A mecanum wheel for an indoor robot carries fifteen free-running rollers, each a soft tyre on a core. This brief is for the core, the part that turns on the axle.

- Axle: ground stainless steel, Ø5 mm, fixed. It runs between two flat steel tabs 55 mm apart.
- Tyre: moulded directly onto the core, which sits on a mandrel in the mould. Its outside is Ø20 mm at the middle and Ø15.2 mm near the ends, and it needs at least 2 mm of thickness everywhere.
- Load: up to 310 N across the axle, on one roller at a time, anywhere within 22 mm of the roller's middle.
- It must spin freely, with no grease and no upkeep, and must not jam between the tabs.
- Dry indoor floors, with some dust.
- 6,000 a year.

The core is a plain bearing and a carrier for the tyre, so I want a material that runs dry on ground steel and survives moulding. PA6 does both, except on long diagonal runs (below). It comes as extruded tube, and at this shape sawing to length is all the forming it needs.

The bore is 5.2 mm, 0.2 over the axle. The length is 54 mm, which leaves 0.5 mm at each tab. Spread over that length, 310 N presses on the axle with 310 / (5 × 54) = 1.1 MPa. When it acts 22 mm from the middle, only the last 15 mm bear and the pressure peaks near 8 MPa. That passes quickly while the wheel turns, but it stays when the wheel stands still: when the robot is parked, and on a diagonal run, where two of the wheels stand and only their rollers spin. PA6 bears 8 MPa at rest. Spinning dry under it, the core's end warms and wears. At 0.5 m/s over the floor, the bore slides on the axle at 0.5 × 2.5 / 8.3 = 0.15 m/s. The pressure there averages 310 / (5 × 15) = 4.1 MPa, which makes 0.6 MPa·m/s, and dry PA6 stands about 0.1 for long. So on long diagonal runs at full load the core misses the need for no upkeep. The robot's steering must change: on such a run it must hold its body 5 degrees off the diagonal. The path stays the same, but the two standing wheels then creep round and pass the load to the next roller about every 0.3 m. Each core bears a fifteenth of the time, and 0.6 / 15 = 0.04 MPa·m/s is within what PA6 stands.

The outside is 10 mm. That gives a wall of 2.4 mm to stand up to the moulding pressure, and leaves the tyre 2.6 mm thick at its ends. There are no steps or grooves, because any of them would mean turning 6,000 pieces.

The part in CadQuery (millimetres):

```python
"""Roller core."""

import cadquery as cq

ROLLER_L = 54
CORE_D = 10
CORE_BORE = 5.2


result = (
    cq.Workplane("XY", origin=(0, 0, -ROLLER_L / 2))
    .circle(CORE_D / 2)
    .circle(CORE_BORE / 2)
    .extrude(ROLLER_L)
)
```
